Two of these close on the long sides of a laboratory plate, 85.48 mm wide, and carry it across a deck. Heights are from the axes of the guide rods.

- **Guide:** two parallel 4 mm rods, 30 mm apart, in bought bushes 5.53 mm outside and 10 mm long.
- **Drive:** a screw midway between the rods. Its flanged nut sits on the outer face, with a shank 6.03 mm across and 6 mm long.
- **Rubber pad:** on the inner face, 26 mm wide and 2 mm thick, from 18 to 28 mm below the rods.
- **Stop:** the inner face runs flat against the gripper's body when fully closed.
- **Room:** the next plate is 16.5 mm away, and the pad must first open 3.3 mm from its own plate. The posts that locate a plate leave 84 mm free along its side.

Grip is up to 16 N at the pad, and a plate weighs up to 250 g. The yearly number is 300.

Thickness is the tight dimension. Between two plates there is 16.5 - 3.3 - 2 = 11.2 mm for the finger, so it is 10 mm thick, which is also the full length of a bush.

It is a flat plate milled from aluminium 6061-T6, 40 mm wide and 36 mm high, with all three bores made from one side so that they stay parallel.

- **Bores:** 5.5 mm for the two bushes and 6 mm for the nut, all press fits.
- **Height:** 7 mm above the rods and 29 mm below, which backs the whole pad with 1 mm to spare.
- **Width:** leaves 2.25 mm of metal outside each bush and passes easily between the posts.

The grip tries to tip the finger on its rods: 16 x 23 = 368 N·mm. Over 10 mm and two bushes, that is about 18 N at each bush end. Through the three bores 23 mm of width remains, and the stress is 368 / 383, about 1 MPa.

CAD program (CadQuery, mm):

```python
"""Finger. The origin is on the gripper's wrist axis: the guide rods run along x at z = -21.5, and the inner face is at x = 48."""

import cadquery as cq

JAW_Z = -21.5
JAW_X = 48
JAW_T = 10
ROD_Y = 15
HAND = 38
BUSH_D = 5.5

h = HAND / 2 + 1

result = (
    cq.Workplane("YZ", origin=(JAW_X, 0, JAW_Z))
    .center(0, (7 - 29) / 2)
    .rect(2 * h, 29 + 7)
    .extrude(JAW_T)
    .edges("|X")
    .fillet(3)
    .faces(">X")
    .workplane(origin=(0, 0, JAW_Z))
    .hole(6)
    .pushPoints([(ROD_Y, 0), (-ROD_Y, 0)])
    .hole(BUSH_D)
)
```
